Please design the front end of a 60 mm servo motor. Zero is the face that meets the gearbox, plus toward it.

The gearbox has a 50 mm bore, 3.5 mm deep, and four M5 threads on a 70 mm circle at 45°; M5 x 16 screws come from the motor side and must engage 9 mm. The motor's frame butts at −7 with a 54 mm bore. Four M3 tie screws arrive through it at x ±26.6, y ±15.8 and end at −1.4.

A 15 x 32 x 9 ball bearing has its rear face at −11. It goes in from the front after the bracket is on, must be held both ways, and takes 60 N toward the gearbox. The shaft behind it is 18 mm across. Winding insulators reach forward to −14 near the bore, and to −12.8 outside a radius of 24 mm; the coils reach −13.

The motor hangs on this part, at up to 100 °C. Peak torque is 1.9 N m. We build 2,000 a year.

Pilot, bearing seat and frame spigot must share one axis within a short length. A pressure die casting in A380 gives the cored shape, and the fits are turned.

The flange is 60 mm square and 7 mm thick, which leaves 9 mm of each M5 x 16 screw for the gearbox. The same thickness gives the M3 tie screws 5.6 mm of thread.

A 49.98 mm pilot, 3 mm long, centres the bracket in the gearbox. The bearing sits within the flange and a boss behind it, from −11 to −2, so it adds little length. A shoulder with a 28 mm hole stops it behind, and a circlip in front takes the 60 N. The boss ends at −12.5, 1.5 mm short of the insulators near the bore.

A 53.98 mm spigot, 2.5 mm long, centres the frame. Between spigot and boss the casting is cored out, and a recess inside the pilot does the same in front. This leaves a 4 mm web and avoids thick metal, which would be porous. The cores have 3° of draft.

CAD program (build123d, mm):

```python
"""Front bracket."""

import math
from build123d import *

LEAD_IN = 0.3
EDGE = 0.5
SLIP = 0.02  # off a spigot
CAST_DRAFT, CORE_DRAFT = 1.5, 3  # die castings, outside and inside
CAST_CORNER = 0.8
CLEARANCE = {2: 2.4, 2.5: 2.9, 3: 3.4, 4: 4.5, 5: 5.8}
FRONT_BEARING = (15, 32, 9)
FRONT_CLIP = (32, 33.7, 1.2)
CLIP_PLAY = 0.1
CORNERS = (45, 135, 225, 315)


def clip_groove(clip, z):
    """The groove for a circlip whose rear face lies at z, as a turned contour."""
    seat, groove, thick = clip
    return [(seat, z + thick + CLIP_PLAY), (groove, z + thick + CLIP_PLAY), (groove, z), (seat, z)]


MOTOR_W = 60
MOTOR_CORNER = 5
MOTOR_PILOT_D = 50
MOTOR_PILOT_L = 3
MOTOR_CIRCLE = 70
MOTOR_SCREW = 5
FRONT_T = 7
TIE_SCREW = 3
TIE_PLACES = [(x * 26.6, y * 15.8) for x in (1, -1) for y in (1, -1)]
FRAME_BORE = 54
SPIGOT_L = 2.5
CORED_D = 49
FRONT_WEB, FRONT_FLOOR, FRONT_BOSS_D, FRONT_RECESS_D, FRONT_HOLE = 1.5, -2.5, 38.5, 43, 28
FRONT_SEAT, FRONT_BOSS_END = -11, -12.5  # the front bearing lies between this shoulder and a circlip, which hold it both ways
FRONT_CLIP_AT = FRONT_SEAT + FRONT_BEARING[2]


def polar(radius, angle, z=0):
    return (radius * math.cos(math.radians(angle)), radius * math.sin(math.radians(angle)), z)


def around(radius, angles, z=0):
    return [polar(radius, a, z) for a in angles]


def lean(height, angle):
    """What a diameter gains over that height at that draft."""
    return 2 * height * math.tan(math.radians(angle))


def chamfered(outside, inside=None):
    """Both contours as (diameter, z), front to rear, with their chamfers cut."""
    inside = inside or [(0, outside[0][1]), (0, outside[-1][1])]
    loop, corners = outside + inside[::-1], []
    for k, (d, z, *size) in enumerate(loop):
        here = Vector(d / 2, z)
        ways = [(Vector(p[0] / 2, p[1]) - here).normalized() for p in (loop[k - 1], loop[(k + 1) % len(loop)])] if size else []
        corners.append([(d + 2 * way.X * size[0], z + way.Y * size[0]) for way in ways] or [(d, z)])
    return sum(corners[:len(outside)], []), sum(corners[len(outside):], [])[::-1]


def half_section(outside, inside=None):
    """The sketch that a turned piece is revolved from."""
    outer, inner = chamfered(outside, inside)
    with BuildSketch(Plane.XZ) as sketch:
        with BuildLine():
            Polyline([(d / 2, z) for d, z in outer + inner[::-1]], close=True)
        make_face()
    return sketch.sketch


def front_flange(stock=0):
    with BuildPart() as flange:
        with BuildSketch(Plane.XY.offset(-FRONT_T - stock)):
            RectangleRounded(MOTOR_W, MOTOR_W, MOTOR_CORNER)
            offset(amount=lean(stock, CAST_DRAFT) / 2)
        extrude(amount=FRONT_T + 2 * stock, taper=CAST_DRAFT)
    return flange.part


def front_pockets(stock=0):
    """The cored recess inside the pilot, and the cored ring round the bearing boss."""
    floor, deep = FRONT_FLOOR, FRONT_FLOOR - FRONT_BOSS_END + stock
    high = MOTOR_PILOT_L - FRONT_WEB + stock
    recess = half_section([(FRONT_RECESS_D + lean(high, CORE_DRAFT), FRONT_WEB + high), (FRONT_RECESS_D, FRONT_WEB, CAST_CORNER)])
    ring = half_section([(CORED_D, floor, CAST_CORNER), (CORED_D + lean(deep, CORE_DRAFT), floor - deep)],
                        [(FRONT_BOSS_D, floor, CAST_CORNER), (FRONT_BOSS_D - lean(deep, CORE_DRAFT), floor - deep)])
    return recess, ring


FRONT_OUT = [(MOTOR_PILOT_D - SLIP, MOTOR_PILOT_L, EDGE), (MOTOR_PILOT_D - SLIP, 0), (FRAME_BORE - SLIP, 0), (FRAME_BORE - SLIP, -FRONT_T - SPIGOT_L, EDGE),
             (FRONT_RECESS_D, -FRONT_T - SPIGOT_L), (FRONT_RECESS_D, FRONT_BOSS_END)]
FRONT_IN = [(FRONT_BEARING[1] + 2 * EDGE, MOTOR_PILOT_L), (FRONT_BEARING[1] + 2 * EDGE, FRONT_WEB), (FRONT_BEARING[1], FRONT_WEB - EDGE), *clip_groove(FRONT_CLIP, FRONT_CLIP_AT),
            (FRONT_BEARING[1], FRONT_SEAT), (FRONT_HOLE, FRONT_SEAT), (FRONT_HOLE, FRONT_BOSS_END, LEAD_IN)]

with BuildPart() as bracket:
    add(front_flange())
    Hole(MOTOR_PILOT_D / 2 - 1)
    revolve(half_section(FRONT_OUT, FRONT_IN), Axis.Z)
    for pocket in front_pockets():
        revolve(pocket, Axis.Z, mode=Mode.SUBTRACT)
    with Locations(around(MOTOR_CIRCLE / 2, CORNERS)):
        Hole(CLEARANCE[MOTOR_SCREW] / 2)
    with Locations(TIE_PLACES):
        Hole(TIE_SCREW / 2)

result = bracket.part
```
